- Stores at least 0.9 L for a chiller, feeds the pump by gravity and shows its level in front.
- Datum: bench, middle of case front; x right, y rear, z up, mm.
- Level window: 22 x 78 at x 0, z 167, in a panel with inner face y -18. The frame behind it, y 0 to 1.2, has a 30 wide opening.
- Bracket: top z 118, screw holes x ±80, y 18 and 78.
- Hoses, bore 12, end at z 112: suction x 68, y 70; return x 68, y 30.
- Level switch: M8 stem at x 9, y 42, 8 x 2 O-ring, nut 6.8 high underneath.
- Suction baffle: screws at x 54, y 51 and 89, 8 above the floor.
- A welded lid closes the top at z 231.
- Room behind the frame: x ±102, y 1.2 to 110, including 5 of lagging.
- Water or 20% glycol, 10 to 60 °C, 6 L/min, unpressurised.
- 1,500 yearly.

The level must show without a gauge, so the tank itself reaches the window. A hollow rib 25 wide runs forward to y -16, 2 behind the panel. Polypropylene is translucent there, resists glycol and welds to a lid.

The body is 180 x 98 at the rim and 105 high, with 2.5 walls and 1° of draft. Filled to 8 below the window's top, it holds about 16,000 mm² x 69.5 mm = 1.1 L.

It is injection moulded with both hose tails in one piece, which saves two joints that could leak. Their 14.2 beads hold the 12 mm hoses but need slides in the mould. At the narrowest bore, 8.7, 6 L/min flows at 100,000 / 59 = 1.7 m/s. A small roof on two posts turns the return jet sideways, so that it does not break the surface and draw in air.

Four legs, 8 long, leave room for the level switch's nut. Inside, a rim 1.6 high sets the squeeze of its 2 mm O-ring at 20%. Two bosses carry the baffle.

CAD program (build123d, mm):

```python
"""Tank. x and y are the brief's; z = 0 is the tank's underside, 126 above the bench."""

import math
from build123d import *

WALL = 2.5
DRAFT = 1
TANK_Y = 56
TANK_W = 180
TANK_D = 98
TANK_H = 105
SIGHT_W = 25
SIGHT_NOSE = -16
TANK_LEG = 8
TANK_BOSSES = [(x, y) for x in (-80, 80) for y in (18, 78)]
LEVEL = (9, 42)
GLAND_D = 12.8
GLAND_H = 1.6
RETURN_X = 68
RETURN_Y = 30
PUMP_Y = 70
SPIGOTS, SPIGOT_L, SPIGOT_ROOT, SPIGOT_BEAD, HOOD_H = [(RETURN_X, PUMP_Y), (RETURN_X, RETURN_Y)], 34, 12, 14.2, 10
BAFFLE_AT = (54, PUMP_Y)
BAFFLE_GAP = 8
BAFFLE_SCREWS = [(0, -19), (0, 19)]
HOSE_ID = 12
BORE = 9
ON_BASE = (Align.CENTER, Align.CENTER, Align.MIN)
HANGING = (Align.CENTER, Align.CENTER, Align.MAX)


def holes(places, d, depth):
    with Locations(*places):
        Cylinder(d / 2, depth, align=HANGING, mode=Mode.SUBTRACT)


def pilots(places, d, depth, z=0):
    """Drafted holes for thread-forming screws that come from below."""
    with Locations(*[(*at, z) for at in places]):
        Cone(d / 2, d / 2 - depth / 100, depth, align=ON_BASE, mode=Mode.SUBTRACT)


def tank_plan(inset):
    """The tank's outline with the sight rib that stands behind the level window."""
    with BuildSketch() as plan:
        with Locations((0, TANK_Y)):
            RectangleRounded(TANK_W - 2 * inset, TANK_D - 2 * inset, 9 - inset)
        with Locations((0, SIGHT_NOSE + 30)):
            SlotOverall(60 - 2 * inset, SIGHT_W - 2 * inset, rotation=90)
        fillet(plan.vertices().sort_by_distance((0, TANK_Y - TANK_D / 2 + inset, 0))[:2], 1.5 + inset)
    return plan.sketch


def tank_form(inset):
    """Outside (inset 0) or hollow of the tank, its underside on z = 0."""
    with BuildPart() as form:
        with BuildSketch(Plane.XY.offset(TANK_H)):
            add(tank_plan(inset))
        with BuildSketch(Plane.XY.offset(inset)):
            add(tank_plan(inset + (TANK_H - inset) * math.tan(math.radians(DRAFT))))
        loft(ruled=True)
        fillet(form.edges().group_by(Axis.Z)[0], 3.5 - inset)
    return form.part


def return_bore():
    with BuildPart() as bore, Locations((*SPIGOTS[1], -SPIGOT_L)):
        Cone(BORE / 2 + 0.2, BORE / 2 - 0.25, SPIGOT_L + WALL + HOOD_H, align=ON_BASE)
    return bore.part


def tank_hollow():
    with BuildPart() as hollow:
        add(tank_form(WALL))
        with Locations((*SPIGOTS[0], WALL)):
            Cone(BORE / 2, BORE / 2 + 0.4, SPIGOT_L + WALL, align=HANGING)
    return hollow.part


def spigot():
    """A beaded hose tail under the tank."""
    r, bead, tip = HOSE_ID / 2, SPIGOT_BEAD / 2, -SPIGOT_L
    with BuildPart() as tail:
        with BuildSketch(Plane.XZ):
            Polygon((0, 0), (0, tip), (r + 0.1, tip), (bead, tip + 4), (bead, tip + 5), (r + 0.4, tip + 6), (r + 0.4, -SPIGOT_ROOT),
                    (bead + 0.3, -SPIGOT_ROOT), (bead + 0.5, 0), align=None)
        revolve()
    return tail.part


with BuildPart() as tank:
    add(tank_form(0))
    with Locations(*SPIGOTS):
        add(spigot())
    add(tank_hollow(), mode=Mode.SUBTRACT)
    with BuildSketch(Plane.XY.offset(WALL)), Locations(SPIGOTS[1]):  # a hood turns the return jet aside, so that it draws no air in
        Circle(BORE / 2 - 0.3)
        Rectangle(5, 14)
    extrude(amount=HOOD_H + 2, taper=DRAFT)
    add(return_bore(), mode=Mode.SUBTRACT)
    with Locations((*LEVEL, WALL)):  # the level switch seats on this rim, with its O-ring squeezed 20%
        Cone(GLAND_D / 2 + 2, GLAND_D / 2 + 1.9, GLAND_H, align=ON_BASE)
        Cone(GLAND_D / 2 - 0.05, GLAND_D / 2, GLAND_H, align=ON_BASE, mode=Mode.SUBTRACT)
    with Locations((*BAFFLE_AT, WALL + BAFFLE_GAP)), Locations(*BAFFLE_SCREWS):
        Cone(3.2, 3, BAFFLE_GAP, align=HANGING)
        Cone(1.05, 1.13, BAFFLE_GAP, align=HANGING, mode=Mode.SUBTRACT)
    with Locations(*TANK_BOSSES):
        Cone(3.2, 3.4, TANK_LEG, align=HANGING)
    pilots(TANK_BOSSES, 2.25, TANK_LEG, -TANK_LEG)
    holes([(*LEVEL, WALL)], 8.2, WALL)

result = tank.part
```
